- What it does: two of these, side by side, turn a robot's rubber track round at its front end.
- Track: the inner face runs at a radius of 99 mm. Drive lugs, 54 mm wide and 19 high, pass between the two wheels. The belt is 170 wide.
- Datum for what follows: the track's middle plane.
- Hub: 42 mm across, ending at 27 mm. It stands still.
- Bearing: the inner ring, 15 mm bore and 21.4 outside, also ends at 27 and turns with the wheel.
- Axle: 15 mm. Its head or washer clamps the wheel at 36 mm.
- Load: 0.85 kN a wheel at peak torque in reverse.
- Grit, mud and water; 80 a year.

The wheel must carry the belt beside the lugs and touch no part of the hub but the bearing's inner ring.

It is turned from a sawn disc of 6061-T6 and anodised. The inner face stands at 30 mm, which leaves 3 mm beside the lugs and 3 mm in front of the fixed hub. Only a nose 21 mm across reaches in to 27 mm, so it bears on the inner ring and clears the rest.

The rim is 36 mm wide and 5 mm thick, on a 6 mm web. The web sits at the inner end, where the axle clamps it, and the rim overhangs outward under the belt. The rim's inner edge and outer edge have 2 mm chamfers where the rubber runs.

Six 44 mm holes on a 118 mm circle take 148 g out of each wheel. They leave 15 mm between holes and 13 mm to the rim.

The part in CadQuery (millimetres):

```python
"""Idler wheel."""

import cadquery as cq

B6202 = (15, 35, 11)
DRUM_R = 99
RIM_IN, RIM_W, WHEEL_WEB, WHEEL_RIM = 30, 36, 6, 5  # wheels straddle the lugs: inner face from the track's middle, width, walls
WHEEL_HUB_L = 54


def lathe(profile):
    """Revolves corners (diameter, z) or (diameter, z, chamfer) about Z."""
    corners = [cq.Vector(p[0] / 2, p[1]) for p in profile]
    points = []
    for i, (corner, (_, _, *edge)) in enumerate(zip(corners, profile)):
        if edge:
            for neighbour in (corners[i - 1], corners[(i + 1) % len(corners)]):
                points.append(corner + (neighbour - corner).normalized() * edge[0])
        else:
            points.append(corner)
    return cq.Workplane("XZ").polyline(points).close().revolve(360, (0, 0), (0, 1))


WHEEL_NOSE, WHEEL_FACE = WHEEL_HUB_L / 2, RIM_IN + WHEEL_WEB  # from the track's middle


def wheel_profile(radius):
    """Z is the distance from the track's middle."""
    out, dish, hole = RIM_IN + RIM_W, 2 * (radius - WHEEL_RIM), B6202[0] + 0.05
    return [(hole, WHEEL_NOSE), (21, WHEEL_NOSE), (21, WHEEL_NOSE + 1), (25, RIM_IN), (2 * radius, RIM_IN, 2), (2 * radius, out, 2), (dish, out, 1), (dish, WHEEL_FACE, 2), (hole, WHEEL_FACE, 0.5)]


IDLER_HOLES, IDLER_HOLE_D = (118, 6), 44  # (pitch circle, count), diameter

holes = (
    cq.Workplane("XY", origin=(0, 0, RIM_IN))
    .polarArray(IDLER_HOLES[0] / 2, 0, 360, IDLER_HOLES[1])
    .circle(IDLER_HOLE_D / 2)
    .extrude(WHEEL_WEB)
)

result = lathe(wheel_profile(DRUM_R)).cut(holes)
```
